- This ring closes the lower end of a large punch tool in a turret punch press. It pushes the sheet off the punch after each hit.
- Guide: 110 across, bored 90 for the punch's body. Its lower end has a recess threaded M94 x 1 and 8 deep, with a flat ledge round the 90 bore.
- Punch: the point is 80 across. At the bottom of the stroke it begins to widen at least 12 above the guide's underside, or at least 7 once it has been sharpened by 5 and shimmed down by as much. From there its diameter grows by 1 for each 1 of height.
- The punch leaves the guide downward for sharpening, so the ring must come out with a hand tool.
- Load: the tool's springs press the ring on the sheet with up to 16 kN (an estimate, to be tested), up to three times a second.
- The sheet may be coated or polished. Nothing may stand out below the guide.
- Oil and steel dust are present.
- 200 a year.

The ring must carry 16 kN, let an 80 punch through and still unscrew. I turn it from 42CrMo4, thread it M94 x 1, and harden and blacken it, because sheet rubs on it at every hit.

It is 8 thick, so it fills the recess and ends flush with the guide. It also stays at least 4 below the point where a new punch widens. A punch sharpened by 5 begins to widen up to 1 below the ring's upper face, and is then 81 across at that face. The 0.7 chamfer opens the bore to 82.4 there, so the punch still clears the ring, by 0.35 at the chamfer's foot. Stripping pushes it up against the ledge, so the thread only has to hold it in place. With a 0.7 chamfer on the rim, the ledge bears 16,000 N / (π/4 x (92.6² - 90²)) = 43 MPa.

The bore of 81 leaves 0.5 round the punch. Its upper edge is chamfered, because the ring is passed over the point from below.

Two blind holes in the underside, 2.5 across and 3 deep, take a pin spanner. They add nothing that could mark the sheet.

The model, in CadQuery:

```python
"""Stripper D."""

import cadquery as cq

STRIPPER_T = 8
SPANNER_HOLE = (2.5, 3)

# the punch's body and cut
body, cut = 90, 80

d, bore = body + 4, cut + 1

result = (
    cq.Workplane("XY")
    .circle(d / 2)
    .circle(bore / 2)
    .extrude(STRIPPER_T)
    .faces(">Z")
    .edges()
    .chamfer(0.7)
)

spanner_holes = (
    cq.Workplane("XY")
    .polarArray((cut + d) / 4, 0, 360, 2)
    .circle(SPANNER_HOLE[0] / 2)
    .extrude(SPANNER_HOLE[1])
)

result = result.cut(spanner_holes)
```
